We need the lid over the dust bin of a robot vacuum. Owners open it by hand at every emptying, with less than 20 N, and it must stay shut when the robot is turned over.

Datum: body centre at the base's underside; x ahead, z up, mm. The opening in the 1.5 thick cover runs from x -34.7 to 55.3 and is 116.6 wide, top face z 82, front corners R12.3. Hinge seats are 3.6 wide and lie between z 77 and 80.5 at x -30.5, out to y ±63.2. The deck below is at z 77, with openings for the bin (x -21.4 to 45.4, 106 wide, the bin's lid at z 71.3) and for the hatch's heel (x -36.5 to -29.5, 117 wide).

Slots 3.6 wide at y ±56 run from x -54 to 35, floor z 70.8. Behind x -20.4 they deepen to z 55.8. Catch edges face rearward at x 50.7, z 66.1, in 13 wide pockets at y ±24. The bin's grip reaches z 80.3, and the hatch must hold it down. A finger well lies ahead of the front edge. Yearly need: 100,000.

The hatch is one ABS moulding, so pins, latches and stops need no assembly. One slide forms the barbs.

The plate is 1.5 mm thick, flush with the cover, with 0.3 mm of gap at the sides and front. Its underside is 0.2 mm above the bin's grip and keeps the bin down. Pins of 3.3 mm drop into the seats from above.

A 2.2 mm beam runs in each side slot and stiffens the plate. Its tail reaches 21 mm behind the hinge, and meets the front wall of the deep slot at 97° to stop the swing. Behind the plate the tail's top lies at z 80.2, 0.3 mm under the cover. With no play there, a slight error would hold the front edge up.

Each latch is 6 mm wide and tapers from 1.4 mm at its root. Its barb hooks 1.1 mm under the catch edge, 14.5 mm below the root. The swing carries the barb another 0.3 mm ahead as it lifts, so the latch bends 1.4 mm. The bending strain is 1.5 x 1.4 x 1.4 / 14.5² = 1.4 %, which ABS takes repeatedly. With a mean thickness of 1.3 mm and 2300 MPa, the two latches push with 2 x 2300 x 6 x 1.3³ x 1.4 / (4 x 14.5³) = 7 N. A ramp at 30° to the latch, 1.9 mm tall, lets the barbs go at an estimated 7 x 0.58 = 4 N before friction, still to be tested.

The catch edges are ABS too. At a friction of 0.5 the pull is 7 x (0.58 + 0.5) / (1 - 0.58 x 0.5) = 11 N, or 15 N at a friction of 0.7, both under the limit of 20 N. Latches 11 mm wide with a 45° ramp would push with 12 N and need 12 x 1.5 / 0.5 = 36 N, which misses the limit by 16 N. Even without friction the barbs hold 4 N, against less than 2 N for the weight of the hatch and a full bin.

CAD program (build123d, mm):

```python
"""Hatch."""

from build123d import *

WALL = 1.5
DRAFT = 1
FINE_DRAFT = 0.6  # ribs, bosses and bores
RIB_T = 1.2
BODY_H = 82  # 90 over the wheels
BIN_W = 100
BIN_R = 8
BIN_TOP = 70
DECK_Z = 77
HATCH_XS = (-33, 55)
HATCH_W = 116
HATCH_R = 12
HINGE_X = -30.5
HINGE_Z = 78.75
PIVOT_D = 3.3
PIVOT_L = 5
TAIL_L = 21
TAIL_T = 2.2
TAIL_Y = 56
TAIL_Z = 71.5
TAIL_END = 34
TAIL_GAP = 0.3  # under the cover
KEEPER_X = 50.7
LATCH_Y = 24
LATCH_W = 6
POCKET_W = 13  # of the catch edges
LATCH_T = 1.2
LATCH_Z = 66
LATCH_BARB = 1.1
LATCH_RAMP_H = 1.9
COVER_Z = BODY_H - WALL


def prism(outline, z0, z1, draft=DRAFT, mode=Mode.ADD):
    """A sketch, extruded."""
    solid = extrude(outline, abs(z1 - z0), dir=(0, 0, 1), taper=draft, mode=Mode.PRIVATE)
    add((solid if z1 > z0 else solid.mirror(Plane.XY)).moved(Pos(0, 0, z0)), mode=mode)


def block(length, width, z0, z1, r=0, draft=DRAFT, mode=Mode.ADD, at=(0, 0)):
    """A rectangular pad or pocket with corners of radius r; an obround if r is half its width."""
    with BuildSketch() as outline:
        with Locations(at):
            if 2 * r >= min(length, width):
                SlotOverall(max(length, width), min(length, width), rotation=0 if length > width else 90)
            elif r:
                RectangleRounded(length, width, r)
            else:
                Rectangle(length, width)
    prism(outline.sketch, z0, z1, draft, mode)


def across(profile, width, mode=Mode.ADD):
    """A profile of (x, z), extruded evenly along y."""
    with BuildSketch(Plane.XZ) as section:
        Polygon(*profile, align=None)
    add(extrude(section.sketch, width / 2, both=True, mode=Mode.PRIVATE), mode=mode)


def hatch_outline(gap=0, heel=0):
    with BuildSketch() as outline:
        with Locations(((sum(HATCH_XS) + gap - heel) / 2, 0)):
            Rectangle(HATCH_XS[1] - HATCH_XS[0] + gap + heel, HATCH_W + 2 * gap)
        fillet(outline.vertices().group_by(Axis.X)[-1], HATCH_R + gap)
    return outline.sketch


def latch_barb():
    """It lets go over a ramp at 30 degrees to the latch."""
    root, tip = KEEPER_X - 0.7, KEEPER_X + LATCH_BARB
    return [(root, LATCH_Z + 1.2), (tip, LATCH_Z - LATCH_RAMP_H), (tip, LATCH_Z - LATCH_RAMP_H - 0.5), (root, LATCH_Z - 4.8)]


rib_end, tail = HATCH_XS[1] - HATCH_R, HINGE_X - TAIL_L
with BuildPart() as hatch:
    prism(hatch_outline(), COVER_Z, BODY_H, 0)
    chamfer(hatch.edges().group_by(Axis.Z)[-1].sort_by(Axis.X)[0], 1)
    for side in (1, -1):
        block(PIVOT_D, PIVOT_L, COVER_Z, HINGE_Z, draft=0, at=(HINGE_X, side * (HATCH_W - PIVOT_L) / 2))
        with Locations(Location((HINGE_X, side * HATCH_W / 2, HINGE_Z), (90, 0, 0))):
            Cylinder(PIVOT_D / 2, 2 * PIVOT_L)
        block(rib_end - HINGE_X, WALL, COVER_Z, DECK_Z, draft=FINE_DRAFT, at=((rib_end + HINGE_X) / 2, side * TAIL_Y))  # rests on the deck
        block(TAIL_END - tail, TAIL_T, COVER_Z, TAIL_Z, at=((TAIL_END + tail) / 2, side * TAIL_Y))
        block(HATCH_XS[0] - tail + 1, TAIL_T + 1, COVER_Z - TAIL_GAP, COVER_Z, draft=0, mode=Mode.SUBTRACT, at=((HATCH_XS[0] + tail - 1) / 2, side * TAIL_Y))  # keeps the tail off the cover
    for width, low in ((2 * TAIL_Y, DECK_Z), (BIN_W - 2 * BIN_R, BIN_TOP + 3)):  # cross beam
        block(WALL, width, COVER_Z, low, draft=FINE_DRAFT, at=(rib_end - WALL / 2, 0))
    with GridLocations(0, 2 * LATCH_Y, 1, 2):  # latches, each between two ribs that stiffen its root
        block(LATCH_T + 0.2, LATCH_W, COVER_Z, LATCH_Z - 4.8, draft=FINE_DRAFT, at=(KEEPER_X - 0.2 - LATCH_T / 2, 0))
        across(latch_barb(), LATCH_W - 1)
        with GridLocations(0, POCKET_W + RIB_T, 1, 2):
            block(KEEPER_X + 2 - rib_end, RIB_T, COVER_Z, DECK_Z, draft=FINE_DRAFT, at=((KEEPER_X + 1 + rib_end) / 2, 0))

result = hatch.part
```
